I'm after the swinging blade of a rotary slope mower. Two hang under a bar, each on an 18 mm shoulder whose axis is 265 mm from the spindle. The shoulder leaves 4.5 mm of height, and the blade must swing freely on it, so that it can fold back from a stone.

The cut is 800 mm wide, and the deck's side walls stand 409 mm from the spindle. Speed is 2,270 rpm, always clockwise seen from above. Sand, stones and wet grass wear it down. Crews would like a second edge before they have to buy a new one, and they carry only spanners.

We fit 600 a year, and sell spares on top.

The blade must stay hard at the edge yet bend rather than shatter on a stone. 42CrMo4, hardened in oil and tempered to 46 HRC, does both. The blank is laser-cut from 4 mm sheet, which leaves 0.5 mm of play on the shoulder, with an 18.4 mm hole.

It is 60 mm wide and reaches 134 mm beyond its pivot. Its outer corners then sweep a radius of 400 mm and pass the walls by 9.

At 2,270 rpm its 0.27 kg pulls with 4.9 kN. That is about 34 MPa beside the hole and 68 MPa on the shoulder. The heel ends 30 mm behind the pivot's axis, which leaves 21 mm of steel behind the hole, and its corners are rounded.

Both long edges are ground at 30 degrees to a 0.5 mm land, one from above and one from below. Turned over, the blade leads with its fresh edge, and the bevel is on top again.

The model, in build123d:

```python
"""Blade. The origin is on the pivot's axis, 265 mm from the spindle, at the blade's underside. +x points away from the spindle, +z up, and the edge at -y leads."""

import math
from build123d import *

Z = Vector(0, 0, 1)
CUT_W = 800
BLADE_T, BLADE_W, BLADE_PIVOT, BLADE_HEEL, BLADE_BEVEL, BLADE_LAND, BLADE_SHOULDER = 4, 60, 265, 30, 30, 0.5, 18


def rounded(points, radii):
    """A polygon with a radius at each corner."""
    face = Face(Wire.make_polygon(points))
    for point, r in zip(points, radii if isinstance(radii, (list, tuple)) else [radii] * len(points)):
        if r:
            face = face.fillet_2d(r, [face.vertices().sort_by_distance(point)[0]])
    return face if face.normal_at().Z > 0 else -face


BLADE_TIP = CUT_W / 2 - BLADE_PIVOT - 1


def make_blade_blank():
    with BuildPart() as blade:
        with BuildSketch():
            add(rounded([(-BLADE_HEEL, -BLADE_W / 2), (BLADE_TIP, -BLADE_W / 2), (BLADE_TIP, BLADE_W / 2), (-BLADE_HEEL, BLADE_W / 2)], [20, 0, 0, 20]))
            Circle((BLADE_SHOULDER + 0.4) / 2, mode=Mode.SUBTRACT)
        extrude(amount=BLADE_T)
    return blade.part


run = (BLADE_T - BLADE_LAND) / math.tan(math.radians(BLADE_BEVEL))
with BuildPart() as blade:
    add(make_blade_blank())
    with BuildSketch(Plane.YZ.shift_origin(Z * BLADE_T / 2)):  # the trailing edge is bevelled from below: turned over, it leads with its bevel up
        with PolarLocations(0, 2):
            Polygon((-BLADE_W / 2, BLADE_LAND - BLADE_T / 2), (run - BLADE_W / 2, BLADE_T / 2), (-BLADE_W / 2, BLADE_T / 2), align=None)
    extrude(amount=BLADE_TIP, both=True, mode=Mode.SUBTRACT)

result = blade.part
```
